- A servomotor stands upright in a robot's column, rear end up. The column's wall covers its side only up to a sloping edge, which lies 100 mm below that end in the middle, about 50 on one side and 130 on the other. This part shields the exposed edge and side from swinging hoses and tools.
- Datum: centre of the motor's rear face, with y towards the exposed side.
- Fixing: two M6 threads in that face, 11 deep, at x ±30, y 58.
- A round plug of 40 mm diameter stands 16 mm proud at the centre and stays accessible.
- The motor's rear cap is 155 across for the first 50 mm down, then the body is 192 across. Both are square with notched corners, which leave the body's face on the exposed side about 125 wide.
- The column's wall stands about 190 from the axis.
- It carries only its own weight and knocks, and turns with the column at 100°/s.
- 2,000 a year, in a welding shop.

One bent sheet does this: a top that lies on the motor's end face, and a leg that hangs down outside its body. It is laser-cut from DC01, 3.04 mm thick and 124 wide, folded once with an inside radius of 5, and painted.

The top begins at y 44, clear of the central plug, which ends at y 20. Two 6.6 mm holes at y 58 take the screws. The leg's inner face lies at y 138, 42 mm outside the body, so a knock that bends it doesn't reach the motor at once. Outside it, some 49 mm remain to the column's wall.

The leg reaches 131 mm below the end face. That is 31 mm below the wall's sloping edge in the middle, and about level with the edge's lowest part. The top also has a round opening of 40 mm, and the leg a slot 44 wide and 70 long.

The part in build123d (millimetres):

```python
"""Motor guard. The motor's axis is z, and its rear face, the brief's datum, lies at z = 846."""

from collections import namedtuple
from math import acos, cos, radians, sin, tan
from build123d import *

POINT = 140  # drill point
X, Y, Z = Vector(1, 0, 0), Vector(0, 1, 0), Vector(0, 0, 1)
Holes = namedtuple("Holes", "place points d depth tapped fine", defaults=[False, 0])  # they run along -z of their place; fine: a fine thread's pitch
CLEARANCE = {3: 3.4, 4: 4.5, 5: 5.5, 6: 6.6, 8: 9, 10: 11, 12: 13.5, 16: 17.5}
PITCH = {3: 0.5, 4: 0.7, 5: 0.8, 6: 1, 8: 1.25, 10: 1.5, 12: 1.75, 16: 2, 20: 2.5}


def on(origin, z=Z, x=None):
    """A place with its z and x along these ways."""
    return Location(Plane(origin, x_dir=x if x is not None else Y if abs(Vector(z).X) > 0.99 else X, z_dir=z))


def polar(r, angle):
    return r * cos(radians(angle)), r * sin(radians(angle))


def spaced(count, first=0):
    return tuple(first + 360 * k / count for k in range(count))


def circle(d, angles):
    return tuple(polar(d / 2, a) for a in angles)


ALONG_X = on((0, 0, 0), X)
Motor = namedtuple("Motor", "name kg side notch flange_t length cap_side cap_notch cap_end end spigot_d hole points shaft_d shaft_length key_w sockets")
MAIN_MOTOR = Motor("AC servomotor 22 N m, 3000 rpm, 400 V 13 A, with 24 V brake and resolver", 25, 192, 62, 16, 174, 155, 44, 224, 240, 180, 14, circle(215, spaced(4, 45)), 32, 58, 10,
                   (on((0, 116, -155), -X), on((0, 116, -200), -X)))
CAP_TAPS = Holes(on((0, 0, -MAIN_MOTOR.cap_end), -Z), ((-30, 58), (30, 58)), 6, 11, True)
A1_MOTOR_Z = 622
A1_MOTOR = on((0, 0, A1_MOTOR_Z), -Z)
PLUG_GUARD_T, PLUG_GUARD_W = 3.04, 124
PLUG_GUARD_LINE = ((44, A1_MOTOR_Z + MAIN_MOTOR.cap_end), (138, A1_MOTOR_Z + MAIN_MOTOR.cap_end), (138, 715))


def outline(points):
    """A face through (x, y) or (x, y, corner radius)."""
    corners = []
    for before, here, after in zip((points[-1], *points), points, (*points[1:], points[0])):
        p = Vector(here[:2])
        if len(here) < 3 or not here[2]:
            corners.append([p])
            continue
        u, v = (Vector(before[:2]) - p).normalized(), (Vector(after[:2]) - p).normalized()
        half = acos(u.dot(v)) / 2
        corners.append([p + u * (here[2] / tan(half)), p + (u + v).normalized() * (here[2] / sin(half) - here[2]), p + v * (here[2] / tan(half))])
    edges = []
    for corner, following in zip(corners, (*corners[1:], corners[0])):
        if len(corner) == 3:
            edges.append(Edge.make_three_point_arc(*corner))
        if (corner[-1] - following[0]).length > 1e-6:
            edges.append(Edge.make_line(corner[-1], following[0]))
    face = Face(Wire(edges))
    return face if face.normal_at().Z > 0 else -face


def oblong(x0, x1, y0, y1, r=0):
    return outline([(x0, y0, r), (x1, y0, r), (x1, y1, r), (x0, y1, r)])


def disc(d, centre=(0, 0)):
    return Pos(centre) * Face(Wire.make_circle(d / 2))


def beside(points, t, closed=False):
    """The line that runs t to the left of this one."""
    moved = []
    for k, p in enumerate(points):
        legs = [(points[i % len(points)], points[(i + 1) % len(points)]) for i in (k - 1, k) if closed or 0 <= i < len(points) - 1]
        a, b = [Z.cross(Vector(q[:2]) - Vector(o[:2])).normalized() for o, q in (legs[0], legs[-1])]
        shift = (a + b) * (t / (1 + a.dot(b)))
        moved.append((p[0] + shift.X, p[1] + shift.Y, *(max(r - t, 3) for r in p[2:])))
    return moved


def bend_radius(t):
    return round(1.5 * t)


def bent(line, t):
    """The section of a sheet that lies to the left of this line."""
    left = [(Vector(b) - Vector(a)).cross(Vector(c) - Vector(b)).Z > 0 for a, b, c in zip(line, line[1:], line[2:])]
    under = [0, *(bend_radius(t) + t * turn for turn in left), 0]
    over = [0, *(bend_radius(t) + t * (not turn) for turn in left), 0]
    return outline([(*p, r) for p, r in zip(line, under)] + [(*p, r) for p, r in zip(beside(line, t), over)][::-1])


def pad(sketch, z0, z1, place=Location(), mode=Mode.ADD):
    """Extrudes a sketch from z0 to z1 of a place."""
    return extrude(place * Pos(0, 0, z0) * sketch, z1 - z0, dir=Plane(place).z_dir, mode=mode)


def pitch_of(holes):
    return holes.fine or PITCH[holes.d]


def tap_drill(holes):
    return round(holes.d - pitch_of(holes) + 0.01, 1)


def pilot_depth(holes):
    """How deep the full diameter of the drill goes."""
    return holes.depth + (2.5 * pitch_of(holes) if holes.tapped else 0)


def places(holes, lift=0):
    return [holes.place * Pos(x, y, lift) for x, y in holes.points]


def drill(*patterns, through=False):
    """Cuts holes; a blind one ends in the drill's point, and a thread has its pilot under it."""
    tools = []
    for h in patterns:
        r = (tap_drill(h) if h.tapped else h.d) / 2
        end = [(0, -h.depth)] if through else [(r, -h.depth)] * h.tapped + [(r, -pilot_depth(h)), (0, -pilot_depth(h) - r / tan(radians(POINT / 2)))]
        tool = Solid.revolve(Plane.XZ * outline([(0, 1), (h.d / 2, 1), (h.d / 2, -h.depth), *end]), 360, Axis.Z)
        tools += [p * tool for p in places(h)]
    add(tools, mode=Mode.SUBTRACT)


def passing(taps, thickness):
    """The clearance holes of a piece that is screwed down on these threads."""
    return Holes(taps.place * Pos(0, 0, thickness), taps.points, CLEARANCE[taps.d], thickness)


SIDE = on((0, 0, 0), -Y)  # sketches in x and z; its z is -y

(_, top), (side, _), _ = PLUG_GUARD_LINE
with BuildPart() as guard:
    pad(bent(PLUG_GUARD_LINE, PLUG_GUARD_T), -PLUG_GUARD_W / 2, PLUG_GUARD_W / 2, ALONG_X)
    pad(disc(40, (0, 102)), top, top + PLUG_GUARD_T, mode=Mode.SUBTRACT)
    pad(oblong(-22, 22, top - 116, top - 46, 22), -side - PLUG_GUARD_T, -side, SIDE, Mode.SUBTRACT)
    drill(passing(CAP_TAPS._replace(place=A1_MOTOR * CAP_TAPS.place), PLUG_GUARD_T), through=True)

result = guard.part
```
